A 25 mm ram rises out of an aluminium block under oil at 40 MPa. This part closes the chamber round the ram, guides it and keeps the oil in. Depths in mm from the block's top face, on the ram's axis.

1. The block's bore: 55 to depth 12, 38 H7 to 24.5, M36 x 1.5 to 41.5, then 34.5.
2. A return spring, 33.5 outside, presses up on the part at depth 45 with up to 252 N.
3. The ram's 27 mm collar strikes the same face at the end of a 25 mm stroke.
4. A cap on the ram comes down to 1.5 above the block.
5. Stock seals: on the ram, O-ring 25x3 with back-up ring 1.4 thick, and snap-in wiper 25x33x5/6.5; in the block's 38 bore, O-ring 35x2 with back-up ring 1.4 thick.
6. It must come out for service from above.
7. 300 are needed yearly.

With the ram's collar against this part, oil pushes up over the whole 38 land: 1,134 mm² × 40 MPa = 45.4 kN. About 11 mm of full M36 x 1.5 thread holds that, at 36 MPa of shear over its outside. The land above the thread centres the part, because a thread alone has too much play to guide a ram.

It is turned from 42CrMo4, and the bore is honed. The ram has 30 mm of guide below its seal. The seal's groove is 5.2 wide and 2.6 deep, with room for the back-up ring on the side away from the pressure. A second groove, in the land, seals against the block.

The wiper snaps into a groove 33 x 5 under a shoulder of 30 that keeps it in. The top lies level with the block, so the wiper's lip stands only 0.5 out, clear of the ram's cap. Two 5 mm holes take a face spanner.

The model, in OpenSCAD:

```openscad
// Cylinder. Screws into the block, where its land centres it, and guides and seals the ram.
// Heights run up from its nose, which lies at depth 45 in the block.

$fn = 96;

eps = 0.01;
RUNNING = 0.04;  // play, on the diameter
LOOSE = 0.1;
EDGE = 0.5;  // chamfer
FINE_EDGE = 0.3;
DRILL_POINT = 118;
RUN_OUT = 2.5;  // length of the groove in which the thread ends
UNDER_ROOT = 1.15;  // depth of that groove, and the chamfer at the tip
PISTON_D = 25;
CYLINDER_D = 55;
CYLINDER_H = 45;
CYLINDER_NOSE_D = 33;
CYLINDER_NOSE_L = 6;
CYLINDER_M = 36;
CYLINDER_LAND_D = 38;
CYLINDER_LAND_FROM = 21;
CYLINDER_HEAD_FROM = 33;
SPANNER_HOLE_D = 5;
SPANNER_HOLE_DEPTH = 6;
SPANNER_HOLE_R = 22;
RAM_GROOVE_DEPTH = 2.6;
RAM_GROOVE_W = 5.2;
ROD_GROOVE_Z = 30;
LAND_GROOVE_DEPTH = 1.5;
LAND_GROOVE_W = 4.1;
LAND_GROOVE_Z = 24;
WIPER_D = 33;
WIPER_BASE_H = 5;
WIPER_MOUTH_D = 30;  // the shoulder that keeps it in
WIPER_Z = 39;

land = CYLINDER_LAND_D - RUNNING;
head = CYLINDER_D - 2 * LOOSE;

// How far a drill's point runs ahead of the diameter d.
function point_length(d, angle = DRILL_POINT) = d / 2 / tan(angle / 2);

// The half section of a turned shape, from corners [diameter, z].
module half_section(corners) {
    polygon([for (c = corners) [c[0] / 2, c[1]]]);
}

// The half section of a ring or groove.
module band(inner_d, outer_d, start, length) {
    translate([inner_d / 2, start])
        square([(outer_d - inner_d) / 2, length]);
}

// A drilled hole's cutter, down from the origin, with the drill's point at its end.
module drill(d, depth) {
    rotate_extrude()
        half_section([
            [0, -depth - point_length(d)],
            [d, -depth],
            [d, eps],
            [0, eps]
        ]);
}

module body_section() {
    difference() {
        half_section([
            // nose
            [PISTON_D + 2 * FINE_EDGE, 0],
            [CYLINDER_NOSE_D - 2 * FINE_EDGE, 0],
            [CYLINDER_NOSE_D, FINE_EDGE],
            [CYLINDER_NOSE_D, CYLINDER_NOSE_L],
            // thread
            [CYLINDER_M - 2 * UNDER_ROOT, CYLINDER_NOSE_L],
            [CYLINDER_M, CYLINDER_NOSE_L + UNDER_ROOT],
            [CYLINDER_M, CYLINDER_LAND_FROM],
            // land
            [land - 2 * EDGE, CYLINDER_LAND_FROM],
            [land, CYLINDER_LAND_FROM + EDGE],
            [land, CYLINDER_HEAD_FROM],
            // head
            [head, CYLINDER_HEAD_FROM],
            [head, CYLINDER_H - EDGE],
            [head - 2 * EDGE, CYLINDER_H],
            // wiper's seat
            [WIPER_MOUTH_D + 2 * FINE_EDGE, CYLINDER_H],
            [WIPER_MOUTH_D, CYLINDER_H - FINE_EDGE],
            [WIPER_MOUTH_D, WIPER_Z + WIPER_BASE_H],
            [WIPER_D, WIPER_Z + WIPER_BASE_H],
            [WIPER_D, WIPER_Z],
            // bore
            [PISTON_D, WIPER_Z],
            [PISTON_D, FINE_EDGE]
        ]);

        // groove in which the thread ends at its shoulder
        band(CYLINDER_M - 2 * UNDER_ROOT, CYLINDER_M + 2 * eps, CYLINDER_LAND_FROM - RUN_OUT, RUN_OUT);

        // seal grooves, in the land and in the bore
        band(CYLINDER_LAND_D - 2 * LAND_GROOVE_DEPTH, CYLINDER_LAND_D, LAND_GROOVE_Z, LAND_GROOVE_W);
        band(PISTON_D - 2 * eps, PISTON_D + 2 * RAM_GROOVE_DEPTH, ROD_GROOVE_Z, RAM_GROOVE_W);
    }
}

difference() {
    rotate_extrude()
        body_section();

    for (x = [-SPANNER_HOLE_R, SPANNER_HOLE_R])
        translate([x, 0, CYLINDER_H])
            drill(SPANNER_HOLE_D, SPANNER_HOLE_DEPTH);
}
```
